We need the body of a small air gripper, 1,500 a year. Datum: the middle of its mounting face; "down" is towards the fingers.

- Robot: M10 x 1 shank above the datum, through a 6 mm bracket and a 3 mm nut. Or M4 screws at ±8, 4 down, and an M6 screw on centre, 31.2 down.
- Air: 8 bar, M5, at the shank's end and on the front, 5 down. The front port is a spare: an M5 plug, 5 long with a 3.5 mm dog point, is sunk in it and stands on its floor.
- Two opposed pistons with 12 mm lip seals work across it, 17 down. The seals travel to 11.3 from centre.
- Two fingers, 7.8 thick with hubs of 3.2 radius, turn on 3 m6 dowels at ±10, 34 down. Each dowel carries 214 N. The fingers stop open on an edge 14.75 out, 23.5 down, and closed on the body's end, 44 down.
- A 6 mm spring joins the fingers, 39.5 down; its middle rises 0.8 in closing.
- A round 4 mm switch lies near each piston.

Thickness available: 17 mm.

Almost every feature is a bore, thread or slot that has to be true to the others, so the body is one piece of 6061-T6 bar. It is turned to 29.5 mm together with its shank, then milled to two flats 15 mm apart.

The 12 mm cross bore leaves 1.5 mm to each flat: 0.8 x 6 / 1.5 = 3.2 MPa at 8 bar. Its mouths widen to 13 mm over 1.5 mm, so the seal lips enter without being cut. The full bore still runs to about 12 mm from centre at its shortest, beyond the seals' 11.3.

Two forks, 8 mm wide, take the fingers. They leave cheeks of 3.5 mm for the dowels, reamed to 2.98 mm for a press fit, and 12 mm of metal between them. The forks start 26.5 mm down, so a bridge remains under the bore and carries the open stop.

The spring's hole is 7 mm and sits 0.4 mm high, to allow for the spring's rise. A slot for the switch crosses the back, 1.3 mm of metal away from the bore.

The part in build123d (millimetres):

```python
"""Body."""

import math
from build123d import *

BODY_D = 29.5
BODY_T = 15  # over the flats
BODY_L = 44
FLAT_W = 25.1  # between the bevels of the long edges
END_R = 26  # the lower end is an arc with a flat middle
END_FLAT = 8
EDGE = 0.3  # edge break and lead-in
SHANK_D = 10
SHANK_L = 15
SHANK_CHAMFER = 0.8
RELIEF_D = 8.6
RELIEF_L = 1.5
PORT_D = 5
PORT_CORE = 4.2
PORT_MOUTH = 5.2
TOP_PORT_THREAD = 7
TOP_PORT_DEPTH = 9
FRONT_PORT_DOWN = 5
FRONT_PORT_THREAD = 5.2  # from the flat; it ends short of the airway
FRONT_PORT_DEPTH = 6.5  # to a flat floor, which just opens the airway and is the plug's seat on both sides of it
SPOT_D = 8.8
SPOT_DEPTH = 1.2
AIRWAY_D = 2.5
DRILL_POINT = 140
MOUNT_D = 4.3
MOUNT_MOUTH = 5
MOUNT_PITCH = 16
MOUNT_DOWN = 4
CENTRE_HOLE_D = 6.5
CENTRE_HOLE_DOWN = 31.2
CENTRE_HOLE_MOUTH = 6.8
BORE_D = 12
BORE_DOWN = 17
MOUTH_D = 13
LEAD_L = 1.5
SWITCH_D = 4.2
SWITCH_DEPTH = 2.3  # of its axis under the flat
SWITCH_GAP = 2.5
SWITCH_DOWN = 9.2
RULE_MM = 12  # to each side
TICK_L = 1.2
LONG_TICK_L = 1.9
TICK_DEPTH = 0.15
FORK_W = 8
FORK_DOWN = 26.5
FORK_FLOOR_X = 6
FORK_R = 2.6
PIVOT_X = 10
PIVOT_DOWN = 34
PIN_SEAT_D = 2.98  # reamed for a press fit
SPRING_DROP = 5.5  # below the pivots
SPRING_WAY_D = 7
SPRING_WAY_DOWN = PIVOT_DOWN + SPRING_DROP - 0.4  # in closing the seats sink 1.3 and tilt, and the spring's middle rises 0.8
HANGING = (Align.CENTER, Align.CENTER, Align.MAX)


def point_length(d, angle=DRILL_POINT):
    """Length of a drill's point."""
    return d / 2 / math.tan(math.radians(angle / 2))


FORK_EDGE_X = math.sqrt(BODY_D**2 - FORK_W**2) / 2
END_CENTRE_Z = math.sqrt(END_R**2 - (END_FLAT / 2) ** 2) - BODY_L
TICKS = [(x, LONG_TICK_L if x % 5 == 0 else TICK_L) for x in range(-RULE_MM, RULE_MM + 1)]
FRONT = Plane((0, -BODY_T / 2, 0), x_dir=(1, 0, 0), z_dir=(0, -1, 0))  # local y runs up
REAR = Plane((0, BODY_T / 2, 0), x_dir=(-1, 0, 0), z_dir=(0, 1, 0))
SIDES = [Plane((0, 0, 0), x_dir=(0, way, 0), z_dir=(way, 0, 0)) for way in (1, -1)]
THROUGH_HOLES = [  # x, down, diameter, mouth
    *[(way * MOUNT_PITCH / 2, MOUNT_DOWN, MOUNT_D, MOUNT_MOUTH) for way in (1, -1)],
    *[(way * PIVOT_X, PIVOT_DOWN, PIN_SEAT_D, PIN_SEAT_D + 2 * EDGE) for way in (1, -1)],
    (0, CENTRE_HOLE_DOWN, CENTRE_HOLE_D, CENTRE_HOLE_MOUTH),
]


def body_outline():
    """The body seen from the front, a little wider than the bar."""
    with BuildSketch() as outline:
        Rectangle(BODY_D + 2, BODY_L, align=(Align.CENTER, Align.MAX))
        with Locations((0, END_CENTRE_Z)):
            Circle(END_R, mode=Mode.INTERSECT)
        Rectangle(BODY_D + 2, -END_CENTRE_Z, align=(Align.CENTER, Align.MAX))
    return outline.sketch


with BuildPart() as body:
    # Block: outline, round sides, bevels along the flats
    with BuildSketch(Plane.XZ):
        add(body_outline())
    extrude(amount=BODY_T / 2, both=True)
    chamfer([edge for face in body.faces().filter_by(Axis.Y) for edge in face.edges()], EDGE)
    Cylinder(BODY_D / 2, BODY_L, align=HANGING, mode=Mode.INTERSECT)
    with BuildSketch():
        RegularPolygon((FLAT_W + BODY_T) / 2, 4)
    extrude(amount=-BODY_L, mode=Mode.INTERSECT)

    # Shank with its thread relief
    with BuildSketch(Plane.XZ):
        flank = (SHANK_D - RELIEF_D) / 2
        Polygon((0, 0), (RELIEF_D / 2, 0), (RELIEF_D / 2, RELIEF_L), (SHANK_D / 2, RELIEF_L + flank), (SHANK_D / 2, SHANK_L - SHANK_CHAMFER),
                (SHANK_D / 2 - SHANK_CHAMFER, SHANK_L), (0, SHANK_L), align=None)
    revolve(axis=Axis.Z)

    # Mounting and pivot holes, chamfered on both flats
    for x, down, d, mouth in THROUGH_HOLES:
        for face in (FRONT, REAR):
            with Locations(face * Pos(x, -down)):
                CounterSinkHole(d / 2, mouth / 2, BODY_T, 90)

    # Top port, and the drilling down to the bore
    with Locations((0, 0, SHANK_L)):
        CounterSinkHole(PORT_D / 2, PORT_MOUTH / 2, TOP_PORT_THREAD, 90)
        Cylinder(PORT_CORE / 2, TOP_PORT_DEPTH, align=HANGING, mode=Mode.SUBTRACT)
        Cylinder(AIRWAY_D / 2, SHANK_L + BORE_DOWN, align=HANGING, mode=Mode.SUBTRACT)
    with Locations((0, 0, SHANK_L - TOP_PORT_DEPTH)):
        Cone(0, PORT_CORE / 2, point_length(PORT_CORE), align=HANGING, mode=Mode.SUBTRACT)

    # Spare port with its spot face and flat floor
    spot = FRONT * Pos(0, -FRONT_PORT_DOWN)
    with Locations(spot):
        Hole(SPOT_D / 2, SPOT_DEPTH)
        Cylinder(PORT_CORE / 2, FRONT_PORT_DEPTH, align=HANGING, mode=Mode.SUBTRACT)
    with Locations(spot * Pos(0, 0, -SPOT_DEPTH)):
        CounterSinkHole(PORT_D / 2, PORT_MOUTH / 2, FRONT_PORT_THREAD - SPOT_DEPTH, 90)

    # Cross bore with a lead-in round each mouth
    with Locations(SIDES[0] * Pos(0, -BORE_DOWN)):
        Cylinder(BORE_D / 2, 2 * BODY_D, mode=Mode.SUBTRACT)
    bore = body.faces().filter_by(GeomType.CYLINDER).sort_by_distance((0, 0, -BORE_DOWN - BORE_D / 2))[0]
    chamfer([edge for edge in bore.edges() if abs(edge.center().X) > BORE_D], LEAD_L, (MOUTH_D - BORE_D) / 2, reference=bore)

    # From each side: the fork with its lead-in, and the way for the spring
    for side in SIDES:
        with BuildSketch(side.offset(FORK_EDGE_X - EDGE)) as fork:
            with Locations((0, -FORK_DOWN)):
                RectangleRounded(FORK_W, BODY_L, FORK_R, align=(Align.CENTER, Align.MAX))
        extrude(amount=FORK_FLOOR_X - FORK_EDGE_X + EDGE, mode=Mode.SUBTRACT)
        extrude(fork.sketch, amount=2, taper=-45, mode=Mode.SUBTRACT)
        with Locations(side * Pos(0, -SPRING_WAY_DOWN, FORK_FLOOR_X)):
            CounterSinkHole(SPRING_WAY_D / 2, SPRING_WAY_D / 2 + EDGE, FORK_FLOOR_X, 90)

    # Switch slot across the back
    with BuildSketch(Plane.YZ):
        with Locations((BODY_T / 2 - SWITCH_DEPTH, -SWITCH_DOWN)):
            Circle(SWITCH_D / 2)
            Rectangle(BODY_T, SWITCH_GAP, align=(Align.MIN, Align.CENTER))
    extrude(amount=BODY_D / 2, both=True, mode=Mode.SUBTRACT)

    # Ticks of the rule, engraved as vees
    for length in (TICK_L, LONG_TICK_L):
        with BuildSketch(Plane.XY.offset(-SWITCH_DOWN)):
            with Locations(*[(x, BODY_T / 2) for x, tick in TICKS if tick == length]):
                RegularPolygon(TICK_DEPTH, 4)
        extrude(amount=-SWITCH_GAP / 2 - length, mode=Mode.SUBTRACT)

result = body.part
```
